We need a holder that catches a folded rotor arm on a spraying drone and keeps it there on farm tracks. It is also the stop that ends the fold.

Datum: the middle of its seat on the frame beam's flat side, x out from the beam, y up, z along the beam. The beam is 70 mm high, with M4 threads 4 mm deep at y ±20, z ±15. The arm is a 50 mm carbon tube. Stowed, its centre is at x 151, y 120. It swings in from outside, coming down at 14° to x, and lies at a 14° slope along z.

Two of the four places are upside down, and the tube may slope either way; one part should serve all. The arm weighs roughly 4.5 kg with its motor. Nothing may scratch the tube, and a hand must be able to pull it free. Sun, rain, chemicals. 1,600 a year.

One shape for four places, 1,600 times a year, suits a moulding, and PA6-GF30 is stiff enough to reach 151 mm out from the beam.

The jaw has a 26.7 mm radius, set 1.7 mm outward, so the 25 mm radius tube lands on its back. It flares by 16° to both sides of the middle. That takes the tube's 14° slope either way, so the same clip also works upside down.

A bare tube would land on glass-filled nylon, on the very crest where the mould parts, and would chafe there on farm tracks. So the arm tube's designer is asked for a 60 mm wide band of 0.3 mm polyurethane protection film round each tube where it lies in the jaw, with its seam toward the mouth. Across its slope the wrapped tube reaches 25.3 / cos 14° = 26.1 mm from its middle, which leaves 0.6 mm in the jaw. The crest's flash is trimmed flush, so that it doesn't cut the film.

A pocket in the upper finger takes a 12 mm rubber cord. At its middle the cord stands 3.7 mm into the path of the sloping tube with its film, is squeezed as the tube passes, and then holds it in.

The body is 20 mm thick, with a 3 mm web in the middle and 2.4 mm ribs on both sides, which keeps most sections thin. The mould parts at the web, and everything drafts away from it. The foot is 4 mm thick and widens to 40 mm to take the four screws, whose holes are drilled afterwards.

The part in build123d (millimetres):

```python
"""Stow clip."""

from collections import namedtuple
from functools import cache
from math import cos, radians, sin, tan
from build123d import *

X = Vector(1, 0, 0)
Z = Vector(0, 0, 1)
G_EIGHTH, G_QUARTER = 9.73, 13.16  # pipe threads G1/8 and G1/4
PITCH = {3: 0.5, 4: 0.7, 5: 0.8, 6: 1, 8: 1.25, 10: 1.5, 12: 1.5, G_EIGHTH: 0.907, G_QUARTER: 1.337}  # M12 is the fine one
CLEAR = {3: 3.4, 4: 4.5, 5: 5.5, 6: 6.6, 8: 8.4}
Bore = namedtuple("Bore", "at along d depth kind", defaults=["through"])  # kind: through, blind, tapped, blind tapped, reamed, blind reamed


def oblong(w, h, r=0, x=0, y=0):
    return [(x + i * w / 2, y + j * h / 2, r) for i, j in ((1, -1), (1, 1), (-1, 1), (-1, -1))]


def polar(r, angle, z=0):
    return Vector(r * cos(radians(angle)), r * sin(radians(angle)), z)


BEAM_W = 30
BEAM_H = 70
BEAM_X = 159
BEAM_OUT = BEAM_X + BEAM_W / 2
CLIP_T = 20
CLIP_RIB = 2.4
CLIP_FOOT = 4
CLIP_FOOT_W = 40
CLIP_SCREWS = [(y, z) for y in (-20, 20) for z in (-15, 15)]
JAW_X, JAW_Z, JAW_R, JAW_FLARE, JAW_PATH = 325, 120, 26.7, 16, 14.3  # the jaw has room for 0.3 of film round the tube; trim the flash on its crest flush
TUBE_D = 50
DRAFT = 1


def neighbours(points):
    return zip(points[-1:] + points[:-1], points, points[1:] + points[:1])


def area(points):
    return sum(b[0] * c[1] - c[0] * b[1] for _, b, c in neighbours(points)) / 2


def rounding(a, b, c):
    """The start, middle and end of the arc at the corner b, or the corner itself if it has no radius."""
    p, r = Vector(*b[:2]), b[2] if len(b) > 2 else 0
    u, v = (Vector(*a[:2]) - p).normalized(), (Vector(*c[:2]) - p).normalized()
    half = radians(u.get_angle(v)) / 2
    return (p + u * (r / tan(half)), p + (u + v).normalized() * (r / sin(half) - r), p + v * (r / tan(half))) if r > 0 else (p,)


def outline(points):
    """A face through the corners (x, y) or (x, y, radius)."""
    corners = [rounding(*three) for three in neighbours(list(points if area(points) > 0 else points[::-1]))]
    edges = []
    for _, here, after in neighbours(corners):
        edges += [Edge.make_three_point_arc(*here)] if len(here) == 3 else []
        edges += [Edge.make_line(here[-1], after[0])] if (here[-1] - after[0]).length > 1e-6 else []
    return Face(Wire(edges))


def inset(points, by):
    """The corners of the same outline, drawn further in."""
    way, moved = 1 if area(points) > 0 else -1, []
    for a, b, c in neighbours(list(points)):
        u, v = Vector(b[0] - a[0], b[1] - a[1]).normalized(), Vector(c[0] - b[0], c[1] - b[1]).normalized()
        p = Vector(*b[:2]) + Z.cross(u + v) * (way * by / (1 + u.dot(v)))
        convex = 1 if u.cross(v).Z * way > 0 else -1
        moved.append((p.X, p.Y, max(b[2] - convex * by, 0.3) if len(b) > 2 and b[2] else 0))
    return moved


def disc(d, x=0, y=0):
    return Face(Wire.make_circle(d / 2, Plane((x, y, 0))))


def drafted(corners, start, end, angle=DRAFT, plane=Plane.XY, mode=Mode.ADD):
    """An extrusion that narrows from start to end."""
    narrow = inset(corners, abs(end - start) * tan(radians(angle)))
    return loft([plane.offset(start) * outline(corners), plane.offset(end) * outline(narrow)], ruled=True, mode=mode)


def turned(profile, at=(0, 0, 0), mode=Mode.ADD):
    """Revolves (radius, height) corners about an upright axis."""
    return revolve(Pos(at) * (Plane.XZ * outline(profile)), Axis(at, Z), mode=mode)


def drill(bores):
    """Holes from their mouths; a blind thread has its pilot three pitches deeper."""
    tools = []
    for b in bores:
        at, lead = Vector(b.at), 0 if "blind" in b.kind else 1
        tools.append(Solid.make_cylinder(b.d / 2, b.depth + 1 + lead, Plane(at - b.along, z_dir=b.along)))
        if b.kind == "blind tapped":
            tools[-1] += Solid.make_cylinder((b.d - PITCH[b.d]) / 2, b.depth + 3 * PITCH[b.d], Plane(at, z_dir=b.along))
    add(tools, mode=Mode.SUBTRACT)


STOWED = Vector(JAW_X - BEAM_OUT, JAW_Z)  # the middle of the stowed tube
JAW = tuple(STOWED + polar(JAW_R - TUBE_D / 2, JAW_PATH))[:2]
CLIP_OUTLINE = [(1, -BEAM_H / 2 + 1, 1), (10, -BEAM_H / 2 + 1, 4), (126, 84, 8), (163, 84, 3), (163, 159, 3), (128, 159, 20), (17, BEAM_H / 2 - 1, 6), (1, BEAM_H / 2 - 1, 1)]
CLIP_BORES = [Bore((CLIP_FOOT - 0.13, y, z), -X, CLEAR[4], CLIP_FOOT) for y, z in CLIP_SCREWS]
_lip = Vector(JAW) + polar(JAW_R - 0.1, 90 + JAW_PATH)
JAW_MOUTH = [(JAW[0], JAW[1] - JAW_R + 0.1), (JAW[0] + 30, JAW[1] - JAW_R + 0.1), tuple(_lip + polar(36, JAW_PATH + 6))[:2], tuple(_lip)[:2]]
BUMPER_D = 12
BUMPER_AT = STOWED + polar(10, JAW_PATH) + polar(28.4, 90 + JAW_PATH)


def clip_pockets():
    """The cells between the rim, the spine and the slanting ribs, and those of the two fingers."""
    field = outline(inset(CLIP_OUTLINE, CLIP_RIB)) - outline(oblong(2 * CLIP_FOOT, 200)) - disc(2 * JAW_R + 8.4, *JAW) - outline(inset(JAW_MOUTH, -4.2)) - disc(BUMPER_D + 2 * CLIP_RIB, BUMPER_AT.X, BUMPER_AT.Y)
    ribs = [Pos(JAW) * Rot(0, 0, 41) * outline(oblong(200, CLIP_RIB, 0, -100))] + [Pos(x, 0) * Rot(0, 0, -14) * Pos(0, 60) * outline(oblong(CLIP_RIB, 260)) for x in (20, 44, 68, 92)]
    return [cell for cell in (field - ribs).faces() if cell.area > 60]


@cache
def clip_moulding():
    flare = (CLIP_T / 2) * tan(radians(JAW_FLARE))
    with BuildPart() as part:
        drafted(CLIP_OUTLINE, 0, CLIP_T / 2)
        drafted(oblong(CLIP_FOOT, BEAM_H, 0, CLIP_FOOT / 2), 0, CLIP_FOOT_W / 2, 0.5)
        turned([(0, 0), (JAW_R, 0), (JAW_R + flare, CLIP_T / 2), (0, CLIP_T / 2)], (*JAW, 0), Mode.SUBTRACT)  # flared both ways, so one clip serves either slope of the tube
        drafted(JAW_MOUTH, 0, CLIP_T / 2, -JAW_FLARE, mode=Mode.SUBTRACT)
        turned([(0, 0), (BUMPER_D / 2 + 0.02, 0), (BUMPER_D / 2 + 0.12, CLIP_T / 2), (0, CLIP_T / 2)], BUMPER_AT, Mode.SUBTRACT)
        for cell in clip_pockets():
            add(pocket(cell), mode=Mode.SUBTRACT)
        mirror(about=Plane.XY)
    return part.part


@cache
def make_stow_clip():
    with BuildPart() as part:
        add(clip_moulding())
        drill(CLIP_BORES)
    return part.part


def pocket(cell):
    face = Plane.XY.offset(CLIP_T / 2) * cell
    return Solid.extrude_taper(face if face.normal_at().Z < 0 else -face, Z * (1.5 - CLIP_T / 2), 0.7)


result = make_stow_clip()
```
